A servo plug, 7.9 x 2.6 x 14 mm, sits 9 mm deep in an extension socket of 10.4 x 4 x 18 mm, and the leads at both ends tug at them as a robot's neck moves. This part keeps the two together and holds them in a cable slot, 16 x 6 mm with 1 mm corner radii, through a plate 2 mm thick. It goes in by hand from the plate's flat side, where a wall lies against the plate with a 45 mm round opening centred 18 mm below the slot's middle; three 1.3 mm wires at 2.54 mm pitch leave each end, and six are needed a year for indoor use.

Mated, plug and socket are 23 mm long. I lay them in a tray with a bed of 23.2 mm, whose end walls stop them pulling apart; a 6.8 mm notch in each wall passes the wires. The tray is 5.8 mm high, so once it is in the slot, the slot's own edge closes the open top.

A flange stops it on the flat side, and two arms snap behind the plate. Each arm is 1.2 mm thick, and its barb stands 0.5 mm beyond the slot's end. Bent 0.5 mm at 10.4 mm from its root, it strains 1.5 x 1.2 x 0.5 / 10.4² = 0.8%, which printed PLA bears if it bends along the layers. So the clip prints flat.

Its long sides are bevelled at 45°, to pass the slot's round corners and the crown of the opening behind.

The model, in build123d:

```python
"""Coupling clip. A tray that keeps the extension's socket and the servo plug together; it snaps into a cable slot from the plate's flat side.

X runs through the slot from the plate's flat face, Y along the slot from its middle, and Z up from the tray's underside, 2.9 mm below the slot's middle.
"""

from build123d import *

PLATE_W = 53
PLATE_T = 2
SLOT_L = 16
SLOT_W = 6
PLUG = (7.9, 2.6, 14)  # JR servo plug
COUPLER = (10.4, 4, 18)
COUPLER_DEPTH = 9
COUPLER_AT = 4  # from the plate's flat face to the plug's tip
CLIP_PLAY = 0.1
CLIP_W = 15.6
CLIP_H = SLOT_W - 2 * CLIP_PLAY
CLIP_WALL = 1.6
CLIP_CHAMFER = 0.6
CLIP_FLANGE = 2
CLIP_ARM = 1.2
CLIP_SLIT = 1.2
CLIP_BARB = (0.5, 3)  # beyond the slot's end, and the length of its ramp
CLIP_NOTCH = (6.8, 1.6)  # passes the wires
UP = (Align.CENTER, Align.CENTER, Align.MIN)


def both_sides(half):
    """The corners of an outline that is symmetric about its upright middle line."""
    return half + [(-x, y) for x, y in reversed(half) if x]


front = COUPLER_AT + COUPLER[2] - COUPLER_DEPTH + CLIP_PLAY
back = COUPLER_AT - PLUG[2] - CLIP_PLAY
catch = PLATE_T + CLIP_PLAY
edge = CLIP_W / 2 - CLIP_CHAMFER
with BuildPart() as clip:
    with BuildSketch():
        with Locations(((front + back) / 2, 0)):
            RectangleRounded(front - back + 2 * CLIP_WALL, CLIP_W, CLIP_WALL)
        Rectangle(CLIP_FLANGE, CLIP_W + 2 * CLIP_FLANGE, align=(Align.MAX, Align.CENTER))
        Polygon((catch, CLIP_W / 2), (catch + CLIP_BARB[1], CLIP_W / 2), (catch, SLOT_L / 2 + CLIP_BARB[0]), align=None)
        mirror(about=Plane.XZ)
        with Locations((0, CLIP_W / 2), (0, -CLIP_W / 2)):  # frees the tip of each arm
            Rectangle(CLIP_SLIT, 2 * CLIP_ARM, align=(Align.MIN, Align.CENTER), mode=Mode.SUBTRACT)
        with GridLocations(0, CLIP_W - 2 * CLIP_ARM - CLIP_SLIT, 1, 2):  # and its side
            Rectangle(front - CLIP_SLIT / 2, CLIP_SLIT, align=(Align.MIN, Align.CENTER), mode=Mode.SUBTRACT)
    extrude(amount=CLIP_H)
    with BuildSketch(Plane.YZ):  # bevelled to pass the slot's round corners
        Polygon(*both_sides([(edge, 0), (edge + CLIP_H / 2, CLIP_H / 2), (edge, CLIP_H)]), align=None)
    extrude(amount=PLATE_W, both=True, mode=Mode.INTERSECT)
    with BuildSketch(Plane.XY.offset(CLIP_WALL)):  # the coupling's bed
        with Locations((back, 0)):
            Rectangle(front - back, COUPLER[0] + 2 * CLIP_PLAY, align=(Align.MIN, Align.CENTER))
        Rectangle(front - CLIP_SLIT / 2, CLIP_W - 2 * CLIP_ARM, align=(Align.MIN, Align.CENTER))
    extrude(amount=CLIP_H, mode=Mode.SUBTRACT)
    with Locations((0, 0, CLIP_WALL + (COUPLER[1] - CLIP_NOTCH[1]) / 2)):
        Box(PLATE_W, CLIP_NOTCH[0], CLIP_H, align=UP, mode=Mode.SUBTRACT)

result = clip.part
```
